Each turning mop disc of a floor robot plugs into its drive from below and comes off with a pull. We need the piece in the disc's middle that does this.

Heights are above the floor. The ABS disc's underside is at 8.0 mm; its middle is 11.8 mm across, reaches up to 14.5 mm and can be pierced to suit. The pad under it has a hole of 31 mm. The drive's spindle starts at 14.5 mm with a hexagonal socket, 7.25 mm across flats, narrowing by 0.5° a side. At 31.95 mm the socket ends at a magnet, 6 mm across, which is to hold the disc up.

Torque peaks at 0.5 N m. The piece is always wet, and must clear the floor by at least 3 mm. 400,000 a year, two per robot.

The socket settles the stem: a hexagon, 7.1 mm across flats at the disc, with the socket's own taper. That leaves an even 0.26 mm of play, enough to plug in blind. Where it leaves the disc it is 7.0 mm across, and 0.5 N m gives 500 / (0.188 × 7.0³) = 8 MPa, so plain ABS will do. It also welds to the disc.

A magnet needs steel. The stem ends at 29.5 mm with a pilot hole for a 2.9 mm screw, whose 2.4 mm head then comes within 0.05 mm of the magnet. The screw stays wet too, so it must be of a magnetic stainless steel, such as 410: plated steel rusts in time, and a magnet hardly pulls A2. The hole runs down the whole stem and keeps its wall even.

Below the disc a flange, 26.4 mm across, spreads the pull and fits the pad's hole. It ends 3.5 mm above the floor, with a rounded edge. A ring-shaped hollow on its upper side saves it from sink marks. The mould has two plain halves.

CAD program (OpenSCAD, mm):

```openscad
// Mop hub.

$fn = 96;

DRAFT = 0.6;
STEM_DRAFT = 0.5;
LARGE_PILOT_R = 1.15;  // thread-forming screw
PAD_TOP = 8;
PAD_BOTTOM = PAD_TOP - 4.5;
POCKET_FLOOR = PAD_TOP - 2.5;
MOP_HUB_R = 13.2;
MOP_HUB_FILLET = 1.2;
MOP_HEX = 6.8;
MOP_STEM_TOP = 29.5;
eps = 0.01;

// Size r after narrowing by the draft over a length.
function narrowed(r, length, draft = DRAFT) = r - length * tan(draft);

// Radius to the corners of a hexagon, from half its width across flats.
function hex_r(half_flats) = half_flats / cos(30);

module hub_profile() {
    r = MOP_HUB_FILLET;
    z = PAD_BOTTOM + r;
    x = narrowed(MOP_HUB_R, PAD_TOP - z) - r / cos(DRAFT);
    steps = 24;

    difference() {
        polygon(concat(
            [[0, PAD_TOP], [0, PAD_BOTTOM]],
            [for (i = [0:steps])
                let (a = -90 + (90 - DRAFT) * i / steps)
                [x + r * cos(a), z + r * sin(a)]],
            [[MOP_HUB_R, PAD_TOP]]
        ));
        // Ring pocket between the rim and the boss
        translate([MOP_HEX / 2 + 1, POCKET_FLOOR])
            square([MOP_HUB_R - 1.8 - (MOP_HEX / 2 + 1), PAD_TOP - POCKET_FLOOR + eps]);
    }
}

module stem() {
    half_flats = (MOP_HEX + 0.3) / 2;
    length = MOP_STEM_TOP - PAD_TOP;

    translate([0, 0, PAD_TOP - eps])
        cylinder(
            h = length + eps,
            r1 = hex_r(narrowed(half_flats, -eps, STEM_DRAFT)),
            r2 = hex_r(narrowed(half_flats, length, STEM_DRAFT)),
            $fn = 6
        );
}

module pilot() {
    depth = MOP_STEM_TOP - POCKET_FLOOR;

    translate([0, 0, POCKET_FLOOR])
        cylinder(
            h = depth + eps,
            r1 = narrowed(LARGE_PILOT_R, depth),
            r2 = narrowed(LARGE_PILOT_R, -eps)
        );
}

difference() {
    union() {
        rotate_extrude() hub_profile();
        stem();
    }
    pilot();
}
```
